Design the piece that holds a small loudspeaker against its seat in a toy's head. The speaker is 29 mm across, 5 mm deep and weighs 6 g. Its magnet is 13 mm across and stands 2.5 mm out of the basket at the back. Take the speaker's axis and the back of the magnet as datum. Two bosses, 4.4 mm across and bored for 2.2 mm thread-forming screws, stand 20 mm to either side, and their faces lie 1.0 mm behind the magnet. A foam disc, 12 mm across and 1.5 mm thick, goes between this piece and the magnet to stop rattling. The speaker must stay centred when the toy is knocked about. 200,000 a year.

The foam sets the layout. If the piece lies flat on both boss faces, the foam is squeezed from 1.5 to 1.0 mm, and no screw torque can crush it further.

So it is a straight bar, 7 mm wide and 1.8 mm thick, with 2.4 mm holes 40 mm apart, and it widens to a 15.8 mm disc over the magnet. A shock of 100 times the speaker's weight is 6 N. Where the bar leaves the disc this gives 3 N × 13 mm = 39 N mm, or about 10 MPa, which ABS carries easily.

A ring on the disc, 13.4 mm inside, surrounds the foam and reaches 1.2 mm over the magnet. It keeps the magnet from moving sideways and stops 1.3 mm short of the basket. All the detail is on one side, so the moulding needs a plain two-part tool without slides.

The part in CadQuery (millimetres):

```python
"""Speaker clamp. A bar over the speaker's magnet

The origin lies on the speaker's axis in the plane of the boss faces, 1.0 mm behind the magnet; z points toward the speaker.
"""

import cadquery as cq

LEFT = 1
RIGHT = -1
SIDES = (LEFT, RIGHT)
SCREW_CLEAR = 2.4
MAGNET_D = 13
CLAMP_SCREW_X = 20
CLAMP_THICK = 1.8
FOAM_SQUEEZED = 1

clamp = (
    cq.Workplane("XY")
    .slot2D(2 * CLAMP_SCREW_X + 7, 7)
    .extrude(-CLAMP_THICK)
    .union(cq.Workplane("XY").circle(MAGNET_D / 2 + 1.4).extrude(-CLAMP_THICK))
    .pushPoints([(s * CLAMP_SCREW_X, 0) for s in SIDES])
    .circle(SCREW_CLEAR / 2)
    .cutBlind(-CLAMP_THICK)
)
rim = (
    cq.Workplane("XY")
    .circle(MAGNET_D / 2 + 1.4)
    .extrude(FOAM_SQUEEZED + 1.2, taper=1)
    .cut(
        cq.Workplane("XY")
        .circle(MAGNET_D / 2 + 0.2)
        .extrude(FOAM_SQUEEZED + 1.2, taper=-1)
    )
)

result = clamp.union(rim)
```
